Every fan we ship must show its electrical ratings, readable for the fan's 40,000 hours. Please design the blank label; the text follows later.

It goes on the side of a cast aluminium electronics cover. The wall there is round, about 71.9 mm in radius at mid-height, and leans inward by 1° towards the top. Its smooth band is 26.8 mm high, between a step below and a rounded shoulder above. Along the wall, two screw pockets cut into the upper edge of this band and leave 140 mm between them.

The cover sits in an air handler at -25 to 60 °C, with spray and condensation, and is warmed from inside. Nothing rubs on the label. We need 20,000 a year.

A printed sticker must lie flat on a curved, damp, warm wall for years. I use polyester film, which does not soak up water as paper does, cut to shape on a die.

The blank is 107 mm long and 25 mm high. The height fits the 26.8 mm smooth band, so neither edge bridges the step or the shoulder, where it would start to lift. The length stays between the two screw pockets, which are 140 mm apart.

At 0.2 mm thick the label bends easily round the cover: the strain at its surface is 0.1/72 = 0.14%, so it has little tendency to spring back. The corners have a 2.5 mm radius, since a sharp corner is the first place to peel.

The model, in OpenSCAD:

```openscad
// Rating label. Wrapped about its y axis, the middle of its sticky side at the origin.

$fn = 96;

eps = 0.01;

GLUE = 0.05;
SEAM_Z = 128;
DRAFT = 1;
SHELL_R = 72.2;
GASKET_GAP = 1.5;
LABEL_T = 0.2;
LABEL_H = 25;
LABEL_Z = 147.8;
LABEL_CORNER = 2.5;
RATING_LABEL = [-97, 107];

HOUSING_Z = SEAM_Z + GASKET_GAP;
LABEL_R = SHELL_R - (LABEL_Z - HOUSING_Z) * tan(DRAFT) + GLUE;
length = RATING_LABEL[1];

arc = length / (LABEL_R + LABEL_T / 2) * 180 / PI;

// The label before its corners are rounded, about the y axis.
module band() {
    rotate([90, 0, 0])
        rotate(90 - arc / 2)
            rotate_extrude(angle = arc, $fn = 720)
                translate([LABEL_R, -LABEL_H / 2])
                    square([LABEL_T, LABEL_H]);
}

// The waste outside one rounded corner, square to the label's end.
module corner_cutter() {
    rotate([0, arc / 2, 0])
        translate([-LABEL_CORNER, LABEL_H / 2 - LABEL_CORNER, LABEL_R - 1])
            linear_extrude(LABEL_T + 2)
                difference() {
                    square(LABEL_CORNER + eps);
                    circle(LABEL_CORNER);
                }
}

translate([0, 0, -LABEL_R])
    difference() {
        band();
        for (x = [0, 1], y = [0, 1])
            mirror([x, 0, 0])
                mirror([0, y, 0])
                    corner_cutter();
    }
```
